Please design the second side plate of a small clockwork motor, 50,000 a year. It closes the frame and carries one end of every shaft.

Origin on the winding arbor; x rearward, y up, z along the arbor. Your inner face is at z 9.5, and a crank disc turns outside from z 10.3. The arbor's journal is 3.5 mm. Pivots of 1.5 mm stand at (-7.43, -8.91), (0, -12), (8.5, -12) and (0, 13). The first takes the heaviest push, 6.7 N from its gear.

Two straps of the frame, 0.5 mm thick, end against your inner face: one at x -15 to -14.5, the other at 12 to 12.5. Their tangs, 2.5 mm wide, come through at y -12 and 10, and at y -14 and -3, and fold inward. The motor stands on a 0.5 mm floor at y -19 and must be held to it. The train is oiled after closing.

Gear centres decide how this train runs, so all pivot holes and the outline are blanked at one stroke. The holes are 1.6 mm for the pivots and 3.6 mm for the arbor, which gives each 0.1 mm of play.

Half-millimetre DC01, zinc plated, is enough. If this plate took the whole 6.7 N, the pressure would be 6.7/(1.5 × 0.5) = 9 MPa, fit for an oiled plain hole. It also leaves 0.3 mm to the crank disc.

The plate runs from x -15 to 12.5, flush with the straps. Their tangs enter notches that are open to the edge. Two tangs of its own, 2.5 mm wide at x -10 and 7, go down through the floor and fold inward under it.

For the oil there is a window of 7 × 14 mm in front of the arbor. It keeps 2.7 mm of metal to the arbor's hole.

CAD program (CadQuery, mm):

```python
"""Motor plate."""

from math import acos, cos, degrees, pi, radians, sin
import cadquery as cq

SLOT_PLAY = 0.15  # at each end of a tab
TAB_R = 0.6
FLOOR_Z = 48
FLOOR_T = 0.5  # it is the bottom plate of the motor too
ARBOR_Z = 67
PLATE_T, FRAME_W = 0.5, 19
FRAME_FRONT, FRAME_REAR, FRAME_TOP, FRAME_R = -15, 12.5, 16, 2
FRAME_FOOT = FLOOR_Z - ARBOR_Z
FRONT_STRAP, REAR_STRAP, TANG_INSET = (-15, 13), (-17, 0), 3  # each strap from, to
TANG_W, TANG_L, FOOT_TANGS = 2.5, 3, (-10, 7)
PLATE_WINDOW = (7, 14)
PLATE_WINDOW_AT = (-8, 4)
WINDOW_R = 2
PIVOT_D = 1.5
PIVOT_PLAY = 0.1
MODULE = 0.4
WIDER = 0.05  # the main wheel pushes the second shaft so far toward the crank, across the play of its pivots
MAIN_TEETH, SECOND_TEETH, PINION_TEETH = 48, 30, 10
CRANK_DROP, GUIDE_RISE, ROCKER_X = 12, 25, 8.5
FIRST_CENTRES = MODULE * (MAIN_TEETH + PINION_TEETH) / 2
SECOND_CENTRES = MODULE * (SECOND_TEETH + PINION_TEETH) / 2 + WIDER
SECOND_ANGLE = 270 - degrees(acos((FIRST_CENTRES**2 + CRANK_DROP**2 - SECOND_CENTRES**2) / (2 * FIRST_CENTRES * CRANK_DROP)))
SECOND_AT = (FIRST_CENTRES * cos(radians(SECOND_ANGLE)), FIRST_CENTRES * sin(radians(SECOND_ANGLE)))
CRANK_AT, ROCKER_AT, GUIDE_AT = (0, -CRANK_DROP), (ROCKER_X, -CRANK_DROP), (0, GUIDE_RISE - CRANK_DROP)
ARBOR_JOURNALS = (3, 3.5)


def tang(grip, t=PLATE_T, width=TANG_W, length=TANG_L):
    """A tab that passes through grip of metal and is folded flat behind it."""
    tail = length - (grip + t / 2) + t * (2 - pi / 2)
    # x runs out along the tab, y the way it is folded
    side = cq.Plane(origin=(0, FRAME_FOOT, PLATE_MIDDLE), xDir=(0, -1, 0), normal=(1, 0, 0))
    return (
        cq.Workplane(side)
        .moveTo(-t, -t / 2)
        .lineTo(grip - t / 2, -t / 2)
        .tangentArcPoint((grip + t, t), relative=False)
        .lineTo(grip + t, tail)
        .lineTo(grip, tail)
        .lineTo(grip, t)
        .tangentArcPoint((grip - t / 2, t / 2), relative=False)
        .lineTo(-t, t / 2)
        .close()
        .extrude(width / 2, both=True)
        .edges("|Y and <Z")
        .fillet(TAB_R)
    )


PLATE_MIDDLE = (FRAME_W + PLATE_T) / 2
STRAPS = [(FRAME_FRONT, FRONT_STRAP), (FRAME_REAR, REAR_STRAP)]  # x, span
STRAP_TANGS = [(x, y) for x, (low, high) in STRAPS for y in (low + TANG_INSET, high - TANG_INSET)]

window = (
    cq.Workplane("XY", origin=(*PLATE_WINDOW_AT, PLATE_MIDDLE))
    .box(*PLATE_WINDOW, 2 * PLATE_T)
    .edges("|Z")
    .fillet(WINDOW_R)
)

plate = (
    cq.Workplane("XY", origin=(0, 0, FRAME_W / 2))
    .polyline([(FRAME_FRONT, FRAME_FOOT), (FRAME_REAR, FRAME_FOOT), (FRAME_REAR, FRAME_TOP), (FRAME_FRONT, FRAME_TOP)])
    .close()
    .extrude(PLATE_T)
    .edges("|Z and <Y")
    .fillet(1)
    .edges("|Z and >Y")
    .fillet(FRAME_R)
    .cut(window)
    .faces(">Z")
    .workplane(origin=(0, 0, 0))
    .hole(ARBOR_JOURNALS[1] + PIVOT_PLAY)
    .pushPoints([SECOND_AT, CRANK_AT, ROCKER_AT, GUIDE_AT])
    .hole(PIVOT_D + PIVOT_PLAY)
    # notches for the tangs of the straps, open to the edge
    .pushPoints(STRAP_TANGS)
    .rect(3 * PLATE_T, TANG_W + 2 * SLOT_PLAY)
    .cutThruAll()
)

for x in FOOT_TANGS:
    plate = plate.union(tang(FLOOR_T).translate((x, 0, 0)))

result = plate
```
